The plinth closes a 47 kg benchtop centrifuge underneath and passes its weight to four feet. Datum: x from the centre plane, y rearward, z up from the bench.

- Feet, 30 mm across, end at z 12, at x ±150, y -252 and 295. The steel base plate, 3.8 mm inside your rim, starts at z 38; an M6 screw rises into it from each foot. Two feet may carry everything.
- The covers meet your rim at z 40: 380 mm wide, y -314 to 320, front bowed to 2,400 mm radius, corners 38 mm (front) and 12 mm. Their front seams, at x ±149.5, should seem to run on.
- The motor's 66 mm air inlet opens downward at z 36, x 0, y -60.
- Six M6 screws, 172 mm from that point at 45, 75, 105, 135, 225 and 315°, are driven from below later.

Mains parts lie above. Yearly: 2,000.

The plinth has to carry weight, let air in and match the covers. At 2,000 a year a mould pays, and with mains parts above I choose flame-retardant PC-ABS. The floor is 3 mm, the walls 3 mm thinning to 2.2 mm near the rim, and the sides lean in 7 mm, which also frees them from the mould.

Four hollow posts fill the 26 mm between feet and plate, so the weight doesn't bend the floor. With 47 kg on two feet, 230 N on the 83 mm² of a post's thin end is 2.8 MPa. The posts' holes are 8 mm for M6 screws. They lie 624 mm apart diagonally, where 0.2% scatter in shrinkage makes 1.2 mm; each hole gives 1 mm of play to every side. The plate also sits 2 mm deep in the rim, where the same scatter takes 0.6 mm at each end. An inside that leaned all the way up would leave the plate 0.3 mm all round, and the shortest plinths would bind by 0.3 mm. So the wall's inside runs straight up from z 37, 3 mm inside the rim's outline; that leaves the plate 0.8 mm and the wall at least 2.2 mm, but only 1.2 mm behind the two seam grooves.

The motor breathes through 42 slots of 40 x 3 mm: 5,040 mm², against 3,420 mm² in its inlet. Six 18 mm holes let a key reach the screws above. Grooves 1.2 mm wide and 1 mm deep continue the seams.

The model, in CadQuery:

```python
"""Plinth."""

import math

import cadquery as cq

SIDES = (-1, 1)
WIDTH, FRONT, REAR, BOW_R, CORNER_R, REAR_R = 380, -314, 320, 2400, 38, 12
WALL = 3
FOOT_H = 12
SEAM = 40
PLINTH_LEAN = 7
COVE_R = WALL / 2
VENT_L, VENT_W, VENT_PITCH = 40, 3, 8
FLOOR_VENTS = [(x, -65, 14) for x in (-45, 0, 45)]  # the motor's air
BASE, BASE_T = 44, 6  # top of the steel base
FEET = [(s * 150, y) for s in SIDES for y in (-252, 295)]
FOOT_HOLE = 8  # room round the M6 screws for the scatter of the plinth's shrinkage
PANEL_FOOT = 149.5
AXIS_Y = -60
GUARD_R = 166
PILLAR_D = 12
PILLAR_R = GUARD_R + PILLAR_D / 2
PILLARS = [
    (PILLAR_R * math.cos(math.radians(a)), AXIS_Y + PILLAR_R * math.sin(math.radians(a)))
    for a in (45, 75, 105, 135, 225, 315)
]


def plan(inset):
    """The body seen from above: bowed front, round corners."""
    return (
        cq.Sketch()
        .push([(0, FRONT + BOW_R)])
        .circle(BOW_R - inset)
        .reset()
        .rect(WIDTH - 2 * inset, 2 * (REAR - inset), mode="i")
        .reset()
        .vertices("<Y")
        .fillet(CORNER_R - inset)
        .reset()
        .vertices(">Y")
        .fillet(REAR_R - inset)
        .reset()
    )


def walls(*levels):
    """The plan lofted through levels (z, inset)."""
    sections = [plan(inset).moved(cq.Location(cq.Vector(0, 0, z))) for z, inset in levels]
    return cq.Workplane("XY").placeSketch(*sections).loft(ruled=True)


def slots(fields):
    return [(u, v + (i - (count - 1) / 2) * VENT_PITCH) for u, v, count in fields for i in range(count)]


def foot_cones(r1, r2, height):
    cone = cq.Solid.makeCone(r1, r2, height)
    return (
        cq.Workplane("XY", origin=(0, 0, FOOT_H))
        .pushPoints(FEET)
        .eachpoint(lambda loc: cone.moved(loc), useLocalCoordinates=True)
    )


under, r = BASE - BASE_T, FOOT_HOLE / 2

# the front's seams run on through the plinth as grooves
grooves = (
    cq.Workplane("XY")
    .pushPoints([(s * PANEL_FOOT, FRONT) for s in SIDES])
    .box(1.2, 40, 2 * SEAM + 2)
    .cut(walls((FOOT_H, PLINTH_LEAN + 1), (SEAM, 1)))
)

# access to screws and air for the motor
openings = (
    cq.Workplane("XY")
    .pushPoints(PILLARS)
    .circle(9)
    .pushPoints(slots(FLOOR_VENTS))
    .rect(VENT_L, VENT_W)
    .extrude(SEAM)
)

floor = FOOT_H + WALL
result = (
    walls((FOOT_H, PLINTH_LEAN), (SEAM, 0))
    .cut(grooves)
    # straight beside the steel base, which needs room for the same scatter
    .cut(walls((floor, PLINTH_LEAN + WALL - 0.7), (under - 1, WALL), (SEAM, WALL)))
    .union(foot_cones(r + 3.2, r + 2.7, under - FOOT_H))
    .cut(foot_cones(r, r + 0.3, under - FOOT_H))
    .edges(cq.selectors.BoxSelector((-WIDTH, -WIDTH, floor - 0.1), (WIDTH, WIDTH, floor + 0.1)))
    .fillet(COVE_R)
    .cut(openings)
)
```
